Keep a belt on a pulley that has no rims of its own: that is this part's job, one at each side, 600 a year.

The pulley is 26 mm wide and turns on bearings on a fixed 15 mm axle. Datum is the pulley's end face, where the bearing's end lies too. The bearing's inner ring, 20.4 mm in outside diameter, stands still; everything outside it turns at up to 920 rpm. A fixed aluminium wall stands 2.5 mm from the datum. The belt is 25 mm wide, and its back runs at 43.4 mm diameter. Its edge may rub on the part now and then, dry, at 2 m/s. The part also has to keep the pulley centred between the walls. The window around it is 56 mm high.

This part stands still while belt and pulley run past it, so it wants a material that bears dry rubbing. It is turned from white acetal rod.

It fills the space between wall and bearing: 2.4 mm thick in all, with 0.1 mm left as play. Only a boss of 20 mm diameter touches the bearing, and that is inside the 20.4 mm inner ring. Outside the boss the face is set back 0.5 mm, so the turning pulley and seal never touch it. The belt then has 27 mm between the two faces.

The rim is 44 mm in diameter, 0.3 mm above the belt's back on the radius. A 0.5 mm chamfer there leads the belt in. The bore is 15.1 mm, a free fit on the axle.

CAD program (build123d, mm):

```python
"""Idler disc. It lies against the window's wall; its boss, at z = 0, meets the bearing's inner ring only."""

from build123d import *

LEAD_IN = 0.5
WINDOW_W = 31
PULLEY_W = 26
AXLE_PLAY = 0.1
DISC_D, DISC_BORE, DISC_BOSS, DISC_GAP = 44, 15.1, 20, 0.5  # a guide disc at each side keeps the belt on the teeth
DISC_H = (WINDOW_W - PULLEY_W) / 2 - AXLE_PLAY

with BuildPart() as disc:
    with BuildSketch(Plane.XZ):
        Polygon((DISC_BORE / 2, 0), (DISC_BOSS / 2, 0), (DISC_BOSS / 2, DISC_GAP), (DISC_D / 2 - LEAD_IN, DISC_GAP), (DISC_D / 2, DISC_GAP + LEAD_IN),
                (DISC_D / 2, DISC_H), (DISC_BORE / 2, DISC_H), align=None)
    revolve(axis=Axis.Z)

result = disc.part
```
